- The bottom plate of the leg cage in a six-legged walking toy.
- Datum: the cage's axis, with z = 0 where its posts end.
- Six posts on radius 39.2, at 30° and every 60°: 4.2 mm spigots, 1 mm long, and 2.6 mm screws from below.
- Six leg yokes stand on z = 0 with 3.6 mm pegs, on radius 38, at 0° and every 60°.
- A crank frame turns endlessly on the axis. Its 4.4 mm square socket rests at z = 4.4; its rim, at z = 2.6, sweeps radius 5.3.
- Other moving parts come down to z = 4.4 inside radius 25.
- A cross slide needs guiding at −30° and 150°. Its 2.12 mm slots reach radius 32.5, and move ±3.5 mm radially and from z = 6.2 to 14.7.
- Loads, if body and leg are held: 130 N sideways on a peg, 45 N across each guide. On the floor, 8 N per guide.
- 100,000 a year.

Everything here stands on one flat disc, so one ABS moulding does it: 86 mm across and 2 mm thick, with six ribs on top. The ribs are 4 mm high, which leaves 0.4 mm under the moving parts.

The crank frame turns on a 4.2 mm post, cored from below so that it does not sink. The 13 mm hub round its foot would still be 4.3 mm thick, and sink. So it has a ring-shaped hollow from below, 2.3 mm deep and from 5 to 10 mm across, which leaves 2 mm.

Six spigots cannot all fit tight, since shrinkage scatters. One enters a round hole; the other five stand in slots that point to it. The slots give 0.3 mm each way. Screw holes of 2.9 mm would stop a 2.6 mm screw after 0.15 mm, so they are 3.2 mm across, which gives it 0.3 mm too.

The two guide ribs are 4 mm thick and 8.5 mm long, and rise to z = 18.5 with pointed tips that find the slide's slots. The 4 mm high ribs below are thinner and hardly hold them sideways, so their root is the disc. When body and leg are held, 45 N pushes about 14 mm above it. Guides 2 mm thick, to fit the slide's 2.12 mm slots, would see up to 630 / 6.4 = 98 MPa, over twice the 40 MPa or so that ABS bears. At 4 mm it is 630 / 21.3 = 30 MPa, and 5 MPa with the 8 N of play on the floor. They are cored from below so that they do not sink, which leaves walls of about 1 mm. The arms of the carrier that the slide steers swing past their inner ends and would strike square corners, so these have a radius of 1.5 mm, which leaves 0.3 mm. The disc takes half of the 630 N mm to either side. At 2 mm that would be up to 315 / 5.7 = 55 MPa, so it is thickened from below to 3 mm, for 10 mm on either side of each guide, which brings 315 / 12.8 = 25 MPa.

These guides do not enter 2.12 mm slots. The slide's designer is asked for 4.12 mm slots in forks 2 mm wider. The ribs under the cage's top guide a second slide of the same kind, so their designer is asked for the same thickness and the same radius at the inner ends.

The model, in build123d:

```python
"""Cage floor. Heights count from the ground: z = 73 here is z = 0 in the brief."""

import math
from build123d import *

DRAFT = 1
DEEP_DRAFT = 0.55       # ribs, posts and bores
SLOT_PLAY = 0.3         # each way along a locating slot, for the scatter of the shrinkage
PLAY = 0.2              # running fit of a moulded bore
BIG_CLEAR = 3.2         # lets the 2.6 screws follow their spigots along the slots
BIG_BOSS = 5.4
LEAD_IN = 0.3
LEGS = 6
HIP_R, HIP_Z = 38, 93
ROD_Y = 7.5
YOKE_PEG = 3.6
CAGE_R = 43
FLOOR_Z = 71
CAGE_Z0 = 73
CAGE_Z1 = 122
POST_R = 39.2
SPIGOT_D, SPIGOT_H = 4.2, 1                                 # on the end of each post
GUIDES, GUIDE_R, GUIDE_T, GUIDE_H = (-30, 150), 27.2, 4, 12.5       # the guide ribs: angles, inner radius, thickness; GUIDE_H sets the height of their tips
GUIDE_END = 1.5         # radius of their inner corners, which the carrier's arms swing past
PIVOT_D, PIVOT_Z, PIVOT_DEPTH, FLOOR_RIB_H = 4.2, 77.4, 1.7, 4      # the post on which the crank frame stands
BALL_Z = HIP_Z + ROD_Y
SUB = Mode.SUBTRACT


def polar(r, angle, centre=(0, 0)):
    return centre[0] + r * math.cos(math.radians(angle)), centre[1] + r * math.sin(math.radians(angle))


def bearing(a, b):
    return math.degrees(math.atan2(b[1] - a[1], b[0] - a[0]))


def set_in(points, inset):
    """For each corner, counterclockwise: its place when set in by inset, the point as given, the ways in and out, and the turn."""
    if sum(a[0] * b[1] - a[1] * b[0] for a, b in zip(points, points[1:] + points[:1])) < 0:
        points = points[::-1]
    corners = [Vector(p[0], p[1]) for p in points]
    for k, (corner, point) in enumerate(zip(corners, points)):
        come, go = (corner - corners[k - 1]).normalized(), (corners[(k + 1) % len(corners)] - corner).normalized()
        turn = math.atan2(come.cross(go).Z, come.dot(go))
        yield corner + Vector(0, 0, 1).cross(come + go).normalized() * (inset / math.cos(turn / 2)), point, come, go, turn


def outline(points, inset=0, least=0.3):
    """A face through corners (x, y) or (x, y, radius), set in by inset; no radius shrinks under least."""
    stops, edges = [], []
    for corner, point, come, go, turn in set_in(points, inset):
        left = Vector(0, 0, 1).cross(come + go).normalized()
        radius = max(point[2] - inset * math.copysign(1, turn), least) if len(point) > 2 else 0
        reach = radius * abs(math.tan(turn / 2))
        crown = corner + left * math.copysign(radius / math.cos(turn / 2) - radius, turn)
        stops.append((corner - come * reach, crown if radius else None, corner + go * reach))
    for (start, crown, end), (following, _, _) in zip(stops, stops[1:] + stops[:1]):
        edges += [Edge.make_three_point_arc(start, crown, end)] if crown is not None else []
        edges.append(Edge.make_line(end, following))
    return Face(Wire(edges))


def both_sides(points):
    """Corners on one side of the X axis, followed by their mirror images."""
    return [*points, *((p[0], -p[1], *p[2:]) for p in reversed(points) if p[1])]


def block(x0, x1, y0, y1, radius=0):
    return outline([(x, y, radius) if radius else (x, y) for x, y in ((x0, y0), (x1, y0), (x1, y1), (x0, y1))])


def discs(points, d):
    return [Pos(*p) * Face(Wire.make_circle(d / 2)) for p in points]


def disc(d, at=(0, 0)):
    return discs([at], d)[0]


def bar(a, b, width):
    """A face with round ends about a and b."""
    way, r = bearing(a, b), width / 2
    arcs = [Edge.make_three_point_arc(*(polar(r, way + start + step, end) for step in (0, 90, 180))) for end, start in ((b, -90), (a, 90))]
    return Face(Wire([arcs[0], Edge.make_line(arcs[0] @ 1, arcs[1] @ 0), arcs[1], Edge.make_line(arcs[1] @ 1, arcs[0] @ 0)]))


def slot(at, datum, width):
    """Locates a peg across the line from datum, and leaves it free along that line."""
    return bar(*(polar(way * SLOT_PLAY, bearing(datum, at), at) for way in (1, -1)), width)


def prism(face, z0, z1, draft=DRAFT, on=Plane.XY):
    """The face extruded from z0 to z1, narrowing toward z1 by the draft."""
    solid = extrude(face, abs(z1 - z0), dir=(0, 0, 1), taper=draft, mode=Mode.PRIVATE).solid()
    return on.location * Pos(0, 0, z0) * (solid if z1 > z0 else solid.mirror(Plane.XY))


def pad(faces, z0, z1, draft=DRAFT, on=Plane.XY, mode=Mode.ADD):
    """Adds a drafted extrusion of each face to the piece being built."""
    add([prism(face, z0, z1, draft, on) for face in (faces if isinstance(faces, list) else [faces])], mode=mode)


def pocket(faces, mouth, floor, draft=DRAFT, on=Plane.XY):
    pad(faces, mouth, floor, draft, on, SUB)


def holes(points, d, z0, z1, on=Plane.XY):
    pocket(discs(points, d), z0, z1, 0, on)


def bores(points, d, mouth, floor, on=Plane.XY):
    """Deep holes, d across at the mouth, that narrow with their core pins."""
    pocket(discs(points, d), mouth, floor, DEEP_DRAFT, on)


def lead_ins(points, d, mouth, way, size=LEAD_IN, on=Plane.XY):
    """Countersinks holes that go in from mouth along way."""
    pocket(discs(points, d + 2 * size), mouth, mouth + way * (size + 0.05), 45, on)


def peg(d, length, point):
    """A round, drafted peg on z = 0 with a cone at its tip."""
    neck = d / 2 - length * math.tan(math.radians(DEEP_DRAFT))
    return turned([(0, 0), (d / 2, 0), (neck, length - point), (neck - point, length), (0, length)])


def turned(profile):
    """A solid of revolution about Z from corners (radius, z)."""
    return Solid.revolve(Plane.XZ * outline(profile), 360, Axis.Z)


HIPS = [360 * k / LEGS for k in range(LEGS)]
POSTS = [a + 180 / LEGS for a in HIPS]
PEG_HOLES = [polar(HIP_R, a) for a in HIPS]


def guide_ribs(root, tip, reach):
    """Two ribs, pointed at their free ends, on which a cross slide rides up and down and to and fro."""
    neck = tip + math.copysign(1.5, root - tip)
    slim = abs(root - neck) * math.tan(math.radians(DEEP_DRAFT))
    corners = both_sides([(GUIDE_R, GUIDE_T / 2, GUIDE_END), (reach, GUIDE_T / 2)])
    for angle in GUIDES:
        pad(Rot(0, 0, angle) * outline(corners), root, neck, DEEP_DRAFT)
        pad(Rot(0, 0, angle) * outline(corners, slim), neck, tip, 15)


posts = [polar(POST_R, a) for a in POSTS]
with BuildPart() as floor:
    pad(disc(2 * CAGE_R), CAGE_Z0, FLOOR_Z, 3)
    pad(discs(posts, BIG_BOSS + 0.4), FLOOR_Z + 0.5, FLOOR_Z - 1)
    pad([Rot(0, 0, a) * block(6, POST_R - 2, -0.6, 0.6) for a in POSTS], FLOOR_Z, FLOOR_Z - 0.8)
    # The crank frame's pivot, on a ribbed hub
    pad([Rot(0, 0, a) * block(5.8, POST_R - 3.4, -0.8, 0.8) for a in POSTS], CAGE_Z0, CAGE_Z0 + FLOOR_RIB_H, DEEP_DRAFT)
    pad(disc(13), CAGE_Z0, PIVOT_Z - PIVOT_DEPTH - 0.4)
    add(Pos(0, 0, CAGE_Z0) * peg(PIVOT_D, PIVOT_Z - 0.03 - CAGE_Z0, 0.5))
    bores([(0, 0)], 1.8, FLOOR_Z, PIVOT_Z - 1.8)
    guide_ribs(CAGE_Z0 + FLOOR_RIB_H, 2 * BALL_Z - CAGE_Z1 + GUIDE_H, POST_R - 3.5)
    foot = outline(both_sides([(GUIDE_R - 0.05, GUIDE_T / 2 + 0.05, GUIDE_END), (POST_R - 3.3, GUIDE_T / 2 + 0.05)]))
    pad([Rot(0, 0, a) * foot for a in GUIDES], CAGE_Z0, CAGE_Z0 + FLOOR_RIB_H, DEEP_DRAFT)
    # The disc is thicker round the guides; guides and hub are hollowed from below, so that they do not sink
    pad([Rot(0, 0, a) * block(GUIDE_R - 2, POST_R - 1, -GUIDE_T / 2 - 10, GUIDE_T / 2 + 10) for a in GUIDES], FLOOR_Z, FLOOR_Z - 1)
    pocket([Rot(0, 0, a) * block(GUIDE_R + 1.3, POST_R - 4.7, 1 - GUIDE_T / 2, GUIDE_T / 2 - 1) for a in GUIDES], FLOOR_Z - 1,
           2 * BALL_Z - CAGE_Z1 + GUIDE_H - 1.5, DEEP_DRAFT)
    pocket(disc(10) - disc(5), FLOOR_Z, FLOOR_Z + 2.3)
    holes(PEG_HOLES, YOKE_PEG + PLAY, FLOOR_Z, CAGE_Z0)
    lead_ins(PEG_HOLES, YOKE_PEG + PLAY, CAGE_Z0, -1)
    # One spigot locates the cage; the others stand in slots that point to it
    pocket([disc(SPIGOT_D + 0.1, posts[0]), *(slot(at, posts[0], SPIGOT_D + 0.1) for at in posts[1:])], CAGE_Z0, CAGE_Z0 - SPIGOT_H - 0.1, 0)
    holes(posts, BIG_CLEAR, FLOOR_Z - 1, CAGE_Z0)

result = floor.part
```
